Below the round opening of a rinse dryer, a sloping panel closes the gap between the cabinet's front edge and its face. The door sinks through this panel on its way down.

- Carried by: two upright side walls, 6.35 thick, 457 over their outsides, with edges that rise 25° rearward.
- Front: upright apron, flush with the panel's front edge.
- Rear: the cabinet's face, leaning back 10°, 117 mm behind the front edge at the panel's top.
- Door: moves parallel to that face. It fills the space up to 37 mm in front of it, and 217 mm to either side of the middle, screw heads included.
- No load but wiping. Splashes of DI water, acid traces.
- 150 a year.

With no load to carry, this is a cover, and 6.35 mm polypropylene does it: it resists acid and welds to the side walls and the apron. It is ripped from sheet as a strip 457 wide and 132 mm deep. Its top takes 129 mm along the slope, which is 117 / cos 25°, and the front edge's angle carries the underside 3 mm further forward, which is 6.35 × tan 25°.

The saw also cuts both long edges at an angle. The front one is 25° off square, so that it stands upright and flush with the apron. The rear one is 35° off, the slope plus the face's lean, so that it meets the face along its whole thickness.

The door's way is a notch, open to the rear, 438 mm wide. That leaves 2 mm beside the outermost screw head and tongues 9.5 mm wide, enough to cover the 6.35 mm walls they are welded to. The notch starts 74.5 mm up the slope. Its lower edge is then 41 mm from the face, 4 mm clear of the door. Its corners keep the router's 3.5 mm radius.

The part in build123d (millimetres):

```python
"""Ledge."""

import math
from build123d import *

WALL = 6.35  # 1/4 in polypropylene
ROUTED_R = 3.5  # inside corners of routed panels
TILT = 10
MOUTH_AT = (0, 125, 898)
OUT = Vector(0, -math.cos(math.radians(TILT)), math.sin(math.radians(TILT)))
UP = Vector(0, OUT.Z, -OUT.Y)
WIDTH = 457
NOSE_Y = -12.5
NOSE_Z = 727
LEDGE_SLOPE = 25
DOOR_SLOT_W, DOOR_SLOT_Y = 438, 55


def ledge_at(y, under=0):
    """The height of the ledge's top, or of a plane so far under it, at depth y."""
    slope = math.radians(LEDGE_SLOPE)
    return NOSE_Z + (y - NOSE_Y) * math.tan(slope) - under / math.cos(slope)


def ledge_end(under=0):
    """Where the ledge meets the face."""
    y = MOUTH_AT[1] + (ledge_at(MOUTH_AT[1], under) - MOUTH_AT[2]) / (UP.Z / UP.Y - math.tan(math.radians(LEDGE_SLOPE)))
    return y, ledge_at(y, under)


def outline(points, plane=Plane.XY):
    """A closed outline; a third number rounds that corner."""
    flat = [p[:2] for p in points]
    clockwise = sum(a[0] * b[1] - b[0] * a[1] for a, b in zip(flat, flat[1:] + flat[:1])) < 0
    with BuildSketch(plane) as sketch:
        Polygon(*(flat[::-1] if clockwise else flat), align=None)
        for p in points:
            if len(p) > 2 and p[2]:
                fillet(sketch.vertices().sort_by_distance((p[0], p[1], 0))[0], p[2])
    return sketch.sketch


def rounded(wide, high, r, places, z0, z1, mode=Mode.SUBTRACT, plane=Plane.XY):
    """Windows, pockets or pads with round corners; with no radius, slots with round ends."""
    with BuildSketch(plane.offset(z0)) as sketch:
        with Locations(*places):
            if r:
                RectangleRounded(wide, high, r)
            else:
                SlotOverall(max(wide, high), min(wide, high), rotation=90 * (high > wide))
    extrude(sketch.sketch, amount=z1 - z0, mode=mode)


def along_ledge(y):
    return (y - NOSE_Y) / math.cos(math.radians(LEDGE_SLOPE))


def ledge_section():
    """Its top lies on z = 0; the front edge is bevelled upright and the rear edge to the face."""
    deep = along_ledge(ledge_end()[0])
    return [(0, 0), (deep, 0), (deep - WALL * math.tan(math.radians(LEDGE_SLOPE + TILT)), -WALL), (-WALL * math.tan(math.radians(LEDGE_SLOPE)), -WALL)]


deep, slot = along_ledge(ledge_end()[0]), along_ledge(DOOR_SLOT_Y)
with BuildPart() as part:
    extrude(outline(ledge_section(), Plane.YZ), amount=WIDTH / 2, both=True)
    rounded(DOOR_SLOT_W, deep, ROUTED_R, [(0, slot + deep / 2)], -WALL, 0)

result = part.part
```
